We need a guard over the spinning laser scanner on top of a floor-cleaning robot. Heights are from the scanner's four ear faces, radii from its axis.

- Ears: radius 41, every 90 degrees, for 2.9 mm screws.
- Spinning head: radius 30.8, top at 25. Its laser and camera look out between 11 and 19, all round; hide no more than 25 degrees in total.
- The robot's top has a 73.2 mm hole in a plate from 4.5 to 6.5, and a 74 mm hole in the glass above it, whose top is at 10. The gap should look closed.
- A trim disc, 64.4 by 0.5, is bonded flush into the guard's top.
- Highest point allowed: 29.

If the robot drives under a low edge, its wheels push the guard sideways with 36 N. Indoor use; 60,000 a year.

The guard has to be nearly all window and still take 36 N. I make it one PC-ABS moulding: a ring in the glass's hole, a cap, and four posts between them. Two slides meet between ring and cap and form the windows, which are open from 10.3 to 20 mm.

Each post is 2.6 mm wide and hides about 4.7 degrees, 19 in all. At their tops the posts are about 2 mm thick. With 9 N each, fixed at both ends over 9.7 mm, the moment is 44 N mm and the stress about 24 MPa, well under what PC-ABS yields at.

The posts and the cap's rim clear the head by 1 mm, and the roof by 1.5. The ring is 72 mm across, leaving 1 mm to the glass, and its inward lip hides the works. Four lugs, 1.8 mm thick, sit on the ears under the top plate. The roof is 2 mm thick, below a 0.5 mm recess for the disc.

The model, in build123d:

```python
"""Turret cap. z is up from the floor, and the scanner's ear faces are at z = 66; its axis is the z axis."""

from math import atan2, cos, degrees, hypot, radians, sin
from build123d import *

DRAFT = 0.6
COVE = 1
PLATE = 2.5  # the roof and the disc's recess together
TURRET_TOP = 95
CAP_R = 34
CAP_Z = 86
RING_R, RING_BORE, RING_Z, PILLAR_W = 36, 32, 76.3, 2.6
DISC_R, DISC_T = 32.2, 0.5
CLEAR = 3.3
CASE_T = 1.8


def toward(point, distance, angle):
    return point[0] + distance * cos(radians(angle)), point[1] + distance * sin(radians(angle))


LIDAR_EAR_R = 41
LIDAR_EAR_Z = 66
LUG_T = 1.8


def disc(r, *places):
    with BuildSketch() as sketch:
        with Locations(*(places or [(0, 0)])):
            Circle(r)
    return sketch.sketch


def rect(x0, x1, y0, y1, r=0):
    with BuildSketch() as sketch:
        with Locations(((x0 + x1) / 2, (y0 + y1) / 2)):
            RectangleRounded(abs(x1 - x0), abs(y1 - y0), r) if r else Rectangle(abs(x1 - x0), abs(y1 - y0))
    return sketch.sketch


def box(w, h, at=(0, 0), angle=0, r=0):
    return Pos(*at) * Rot(0, 0, angle) * rect(-w / 2, w / 2, -h / 2, h / 2, r)


def slot(a, b, width):
    with BuildSketch() as sketch:
        with Locations(((a[0] + b[0]) / 2, (a[1] + b[1]) / 2)):
            SlotCenterToCenter(hypot(b[0] - a[0], b[1] - a[1]), width, rotation=degrees(atan2(b[1] - a[1], b[0] - a[0])))
    return sketch.sketch


def poly(points, grow=0):
    area = sum(a[0] * b[1] - a[1] * b[0] for a, b in zip(points, points[1:] + points[:1]))
    with BuildSketch() as sketch:
        Polygon(*(points if area > 0 else points[::-1]), align=None)
        if grow:
            offset(amount=grow, kind=Kind.INTERSECTION)
    return sketch.sketch


def prism(sketch, z0, z1, draft=DRAFT, true_at=None):
    """The sketch drawn from z0 to z1, narrowing that way by the draft; it has its size at z0 or at true_at."""
    neutral = Plane((0, 0, z0 if true_at is None else true_at), z_dir=(0, 0, 1 if z1 > z0 else -1))
    solids = []
    for face in (f for part in (sketch if isinstance(sketch, list) else [sketch]) for f in part.faces()):
        solid = Solid.extrude(Pos(0, 0, z0) * face, (0, 0, z1 - z0))
        solids.append(solid.draft([f for f in solid.faces() if abs(f.normal_at().Z) < 0.5], neutral, draft) if draft else solid)
    return solids


def pad(*feature, **more):
    add(prism(*feature, **more))


def pocket(*feature, **more):
    add(prism(*feature, **more), mode=Mode.SUBTRACT)


def holes(d, places, z0, z1):
    pocket(disc(d / 2, *places), z0, z1, 0)


def turned(profile):
    """A solid of revolution about z, from (radius, height) corners."""
    return Solid.revolve(Plane.XZ * poly(profile).face(), 360, Axis.Z)


def inside_corners(part):
    """Edges along which two faces meet in a sharp inside corner."""
    sides = {}
    for face in part.faces():
        for edge in face.edges():
            sides.setdefault(edge, []).append((face, edge))
    corners = ShapeList()
    for (face, edge), (other, _) in (both for both in sides.values() if len(both) == 2):
        if face.normal_at(edge @ 0.5).cross(other.normal_at(edge @ 0.5)).dot(edge % 0.5) < -0.5:
            corners.append(edge)
    return corners


def level(edges, *heights):
    """The edges that lie flat at one of these heights."""
    return ShapeList(edge for edge in edges for z in heights if all(abs((edge @ t).Z - z) < 1e-3 for t in (0, 0.5, 1)))


def common(a, *others):
    with BuildPart() as shape:
        add(a)
        for other in others:
            add(other, mode=Mode.INTERSECT)
    return shape.part


bore = RING_BORE - 0.2
with BuildPart() as cap:
    add(turned([(bore, CAP_Z), (CAP_R, CAP_Z), (CAP_R - 0.1, TURRET_TOP - 1.2), (CAP_R - 1.2, TURRET_TOP), (DISC_R + 0.18, TURRET_TOP), (DISC_R + 0.15, TURRET_TOP - DISC_T),
                (0, TURRET_TOP - DISC_T), (0, TURRET_TOP - PLATE), (bore - 0.1, TURRET_TOP - PLATE)]))
    add(turned([(RING_R - CASE_T, LIDAR_EAR_Z), (RING_R, LIDAR_EAR_Z), (RING_R - 0.1, RING_Z - 0.6), (RING_R - 1, RING_Z), (RING_BORE, RING_Z), (RING_BORE + 0.05, RING_Z - 2), (RING_R - CASE_T - 0.1, RING_Z - 2)]))
    fillet(level(inside_corners(cap.part), TURRET_TOP - PLATE, RING_Z - 2), COVE)
    pillars = [box(2 * RING_R, PILLAR_W) + box(PILLAR_W, 2 * RING_R)]
    add(common(prism(pillars, RING_Z, CAP_Z, 0), turned([(RING_BORE, RING_Z), (RING_R - 1.1, RING_Z), (CAP_R - 0.15, CAP_Z), (bore, CAP_Z)])))
    lugs = [toward((0, 0), LIDAR_EAR_R, a) for a in range(0, 360, 90)]
    pad([slot(toward((0, 0), RING_R - 2, a), at, 8) - disc(RING_R - 1) for a, at in zip(range(0, 360, 90), lugs)], LIDAR_EAR_Z, LIDAR_EAR_Z + LUG_T, 0)
    holes(CLEAR, lugs, LIDAR_EAR_Z, LIDAR_EAR_Z + LUG_T)

result = cap.part
```
